Every joint of a walking robot has a cycloidal reducer. Its carrier stands still on the link's plate while the ring turns round it. Heights are measured from the plate's face.

- Input bearing, 15 × 35 × 11 mm: from −3 to 8 mm. What stands below the face is the pilot in the plate. The shaft above it is 16.8 mm thick.
- Output bearing, 80 × 96 × 8 mm: from 1.5 to 9.5 mm; its inner ring may be backed up to 85 mm diameter.
- Six hardened 10 mm pins on a 50 mm circle pass through into the plate. Each has a 14 mm collar, whose underside is at 10 mm, and a 17 mm roller from 11.9 mm.
- The first disc's face lies at 12.3 mm and orbits by 1.5 mm. The disc and its 20 × 24 mm needle cage need guiding endways.
- Above the output bearing the ring leaves a 78 mm opening.
- Peak torque 253 Nm; up to 75 °C; grease stays inside.
- 45 a year.

The pins carry 253 / (6 × 0.025) = 1.7 kN each on average. A disc presses only on the pins at one side, so the worst placed bears twice that, 3.4 kN, and the carrier holds it over 10 mm of depth. That is 34 MPa, so aluminium will do, and 7075-T6 keeps press fits well.

It is turned, because both bearing seats must run true to each other; then it is recessed, drilled and reamed. Aluminium outgrows the steel input bearing by about 0.022 mm between 20 and 75 °C, so that seat is 0.028 mm tight and the bearing is shrunk in. A bearing may itself be 0.011 mm under size, so each seat is bored to the measured diameter of its own bearing, less 0.028 mm, within 0.005 mm either way.

An annular recess down to 10 mm takes collars and rollers. What remains at 12 mm is a rim of 77 mm diameter, which guides the disc, and a boss round the shaft, which guides the needle cage.

Six 15 mm holes between the pins save weight. They stop 2 mm short of the plate side, so the carrier stays closed and holds its grease.

CAD program (CadQuery, mm):

```python
"""Carrier. Closed, so that it keeps the grease in; its rim and its boss guide the first disc and its needle cage. The input bearing stands out of it, as its pilot in the plate."""

import cadquery as cq

LEAD = 0.5  # lead-in chamfer of seats, spigots and shaft ends
TIGHT = 0.03
WARM_TIGHT = 0.028  # under the measured diameter of its own bearing, near P6, in aluminium, for an outer ring whose load turns: shrunk in at 120 C, still tight at 75 C; the bearing has C4 clearance
LIP_D = 19
INPUT_OD = 35
INPUT_W = 11
INPUT_Z = -3
INPUT_LIP_D = 30
MAIN_D = 80
MAIN_W = 8
MAIN_SHOULDER_D = 85
MAIN_Z = (1.5, 30.5)
MAIN_TIGHT = 0.01
BAND_Z0 = 12
NECK_D = 77
POSTS = 6
POST_D = 10
POST_R = 25
CARRIER_T = 10

MAIN_STUB_D = MAIN_D + MAIN_TIGHT

seat, floor, lip, neck = (INPUT_OD - WARM_TIGHT) / 2, INPUT_Z + INPUT_W, INPUT_LIP_D / 2, MAIN_Z[0] + MAIN_W

# shoulder, bearing stub and neck
part = (
    cq.Workplane("XY")
    .circle(MAIN_SHOULDER_D / 2).extrude(MAIN_Z[0])
    .edges("<Z").chamfer(LEAD)
    .edges(">Z").chamfer(0.3)
    .faces(">Z").workplane()
    .circle(MAIN_STUB_D / 2).extrude(MAIN_W)
    .edges(">Z").chamfer(LEAD)
    .faces(">Z").workplane()
    .circle(NECK_D / 2).extrude(BAND_Z0 - neck)
    .edges(">Z").chamfer(0.3)
)

# seat of the input bearing, with its lip
part = (
    part.faces("<Z").workplane()
    .cboreHole(LIP_D, 2 * lip, floor + LEAD)
    .faces("<Z").workplane()
    .hole(2 * seat, floor)
    .faces("<Z").edges(cq.selectors.RadiusNthSelector(0)).chamfer(0.3)
)

# for the pins' collars
part = (
    part.faces(">Z").workplane()
    .circle(NECK_D / 2 - 2.5).circle(lip - 1)
    .cutBlind(CARRIER_T - BAND_Z0)
)

top = cq.Workplane("XY", origin=(0, 0, CARRIER_T))
result = (
    part.copyWorkplane(top)
    .polarArray(POST_R, 30, 360, POSTS)
    .cskHole(POST_D - TIGHT, POST_D - TIGHT + 2 * 0.3, 90)
    .copyWorkplane(top)
    .polarArray(POST_R + 3, 0, 360, POSTS)
    .hole(15, CARRIER_T - 2)  # lightening
)
```
